This screw hangs in the head of a press brake's cylinder. By turning, it sets the height of the nut on which the piston lands. Two per machine, 600 a year.

Datum: the barrel's top on its axis, z up.

- Barrel: a 100 mm bore with an oil seal. Above it a 126 mm counterbore goes down to z −38, where the screw hangs. A ring, 100 mm inside and 17 high, is screwed down over it.
- Nut: 70 mm high, 4 mm a turn. Its top travels from z −340 to −240 and must stop there.
- The piston's cap, bore 103 mm, passes over the screw below z −70.
- Worm wheel: bore 40, z 25 to 60, key 12 x 8 x 28, held by a circlip.
- Housing round the wheel: over the circlip its bore is 40.1 mm from z 76 to 90, then 16 mm up to its top at z 100.
- Encoder, on one of the two: bore 15, clamped at z 106. The other screw's end is under a cap, 19 mm inside, with room up to z 132.
- Load: 503 kN downward from the nut, 2 million times.
- Oil: up to 250 bar below the seal. It lifts the stem with 196 kN, also when the piston is clear of the nut, and the ring holds the screw down.

Fatigue in the thread sets the diameter. A 95 x 4 thread has a core of 6375 mm2, so 503 kN makes 79 N/mm2, an amplitude of 39. I allow 40 for a cut thread. An 80 mm screw would see 57. Much larger isn't possible either, because the screw goes in from above and its thread must pass the 100 mm bore. Nitriding has to supply the reserve.

The thread runs out into a rounded 90 mm neck, not into a sharp last turn. Above it a 99.92 mm stem runs in the seal. Its lower end, at z −240, is the shoulder that stops the nut.

A 124 mm collar, 20 mm high, carries the load. The oil's lift leaves 307 kN of it, on about 3470 mm2, so 88 N/mm2. When the piston is clear of the nut, the lift presses the collar's top on the ring instead, with 47 N/mm2.

Over the collar the screw steps down to 95 mm inside the ring, then to 39.97 mm for the wheel, with keyway and circlip groove, and to 15 mm for the encoder. Apart from the keyway it is round, so it is turned from 42CrMo4 bar.

The model, in FreeCAD:

```python
"""Stop screw."""

import math

import FreeCAD as App
import Part
from FreeCAD import Vector

X = Vector(1, 0, 0)
STROKE = 160
BARREL_Z = 1810
BARREL_H = 455
HEAD_Z = BARREL_Z + BARREL_H
ROD_Z = 1635  # the rod's end, ram at the top
PISTON_L = 515
CAP_IN = 65
STOP_D = 95
STOP_L = 420
STEM_D = 100
STEM_PLAY = 0.08
STOP_NUT_H = 70
DEPTH_TRAVEL = 100
STOP_NUT_Z = ROD_Z + PISTON_L - CAP_IN - STROKE - STOP_NUT_H
STEM_L = HEAD_Z - STOP_NUT_Z - STOP_NUT_H - DEPTH_TRAVEL  # its shoulder ends the nut's travel
STOP_RELIEF = (90, 10)  # the thread's rounded run-out: diameter and length
COLLAR_D, COLLAR_H, COLLAR_SUNK = 124, 20, 38  # the screw's collar lies in the barrel's head
RING_Z = COLLAR_H - COLLAR_SUNK
WHEEL_Z = 25
WHEEL_HUB = 35
WHEEL_BORE = 40
WHEEL_KEY = (12, 8, 28)
KEY_FLOOR = 15
WORM_H = WHEEL_Z + WHEEL_HUB / 2
WORM_BOX_H = 100
WHEEL_SEAT, WHEEL_SEAT_TOP = WHEEL_BORE - 0.03, WORM_BOX_H - 12
END_FLOAT = 0.2  # of the wheel under its circlip
WHEEL_CLIP_Z, WHEEL_GROOVE = WHEEL_Z + WHEEL_HUB + END_FLOAT, (37.5, 1.85)  # DIN 471


def outline(points):
    """A face in the XZ plane from corners (x, z) or (x, z, radius)."""
    places = [Vector(p[0], 0, p[1]) for p in points]
    corners = []  # each a point, or an arc's start, middle and end
    for i, p in enumerate(points):
        corner = places[i]
        if len(p) == 2:
            corners.append([corner])
            continue
        radius = p[2]
        back = (places[i - 1] - corner).normalize()
        ahead = (places[(i + 1) % len(places)] - corner).normalize()
        half = back.getAngle(ahead) / 2
        inward = (back + ahead).normalize()
        corners.append([
            corner + back * (radius / math.tan(half)),
            corner + inward * (radius / math.sin(half) - radius),
            corner + ahead * (radius / math.tan(half)),
        ])
    edges = []
    for i, corner in enumerate(corners):
        edges.append(Part.LineSegment(corners[i - 1][-1], corner[0]).toShape())
        if len(corner) == 3:
            edges.append(Part.Arc(*corner).toShape())
    return Part.Face(Part.Wire(edges))


def oblong(length, width, x, z):
    """An upright slot's face, square to x and centred on (x, 0, z)."""
    r, h = width / 2, (length - width) / 2
    a, b = Vector(x, -r, z - h), Vector(x, r, z - h)
    c, d = Vector(x, r, z + h), Vector(x, -r, z + h)
    return Part.Face(Part.Wire([
        Part.Arc(a, Vector(x, 0, z - h - r), b).toShape(),
        Part.LineSegment(b, c).toShape(),
        Part.Arc(c, Vector(x, 0, z + h + r), d).toShape(),
        Part.LineSegment(d, a).toShape(),
    ]))


def turned(profile):
    """Revolves corners (r, z) about z."""
    return outline(profile).revolve(Vector(0, 0, 0), Vector(0, 0, 1), 360)


def undercut(r, z):
    """DIN 509 E: the corners of a rounded relief where a ground diameter meets the shoulder above it."""
    return (r, z - 5), (r - 0.4, z - 3.5), (r - 0.4, z, 1.6)


def make_stop_screw():
    """It hangs by its collar in the barrel's head, whose top is z = 0. It is sized for a piston's whole 503 kN at every stroke, as with no sheet or one far off centre:
    an amplitude of 39 N/mm2 in its core of 6375 mm2, of 40 that a cut thread endures before it is nitrided."""
    stem, seat, top, crest, (neck, run_out) = (STEM_D - STEM_PLAY) / 2, WHEEL_SEAT / 2, WHEEL_SEAT_TOP, STOP_D / 2, STOP_RELIEF
    groove, clip = WHEEL_GROOVE[0] / 2, (WHEEL_CLIP_Z, WHEEL_CLIP_Z + WHEEL_GROOVE[1])
    screw = turned([
        (0, -STOP_L), (crest - 3, -STOP_L), (crest, 3 - STOP_L), (crest, -STEM_L - run_out - 4), (neck / 2, -STEM_L - run_out), (neck / 2, -STEM_L, 2), (stem - 1, -STEM_L), (stem, 4 - STEM_L),
        *undercut(stem, -COLLAR_SUNK), (COLLAR_D / 2 - 1, -COLLAR_SUNK), (COLLAR_D / 2, 1 - COLLAR_SUNK), (COLLAR_D / 2, RING_Z), (crest, RING_Z, 1.6), (crest, WHEEL_Z), (seat, WHEEL_Z),
        (seat, clip[0]), (groove, clip[0]), (groove, clip[1]), (seat, clip[1]), (seat, top - 1), (seat - 1, top), (7.5, top), (7.5, WORM_BOX_H + 30), (0, WORM_BOX_H + 30)])
    keyway = oblong(WHEEL_KEY[2], WHEEL_KEY[0], KEY_FLOOR, WORM_H).extrude(X * (WHEEL_BORE - KEY_FLOOR))
    return screw.cut(keyway)


result = make_stop_screw()
Part.show(result)
```
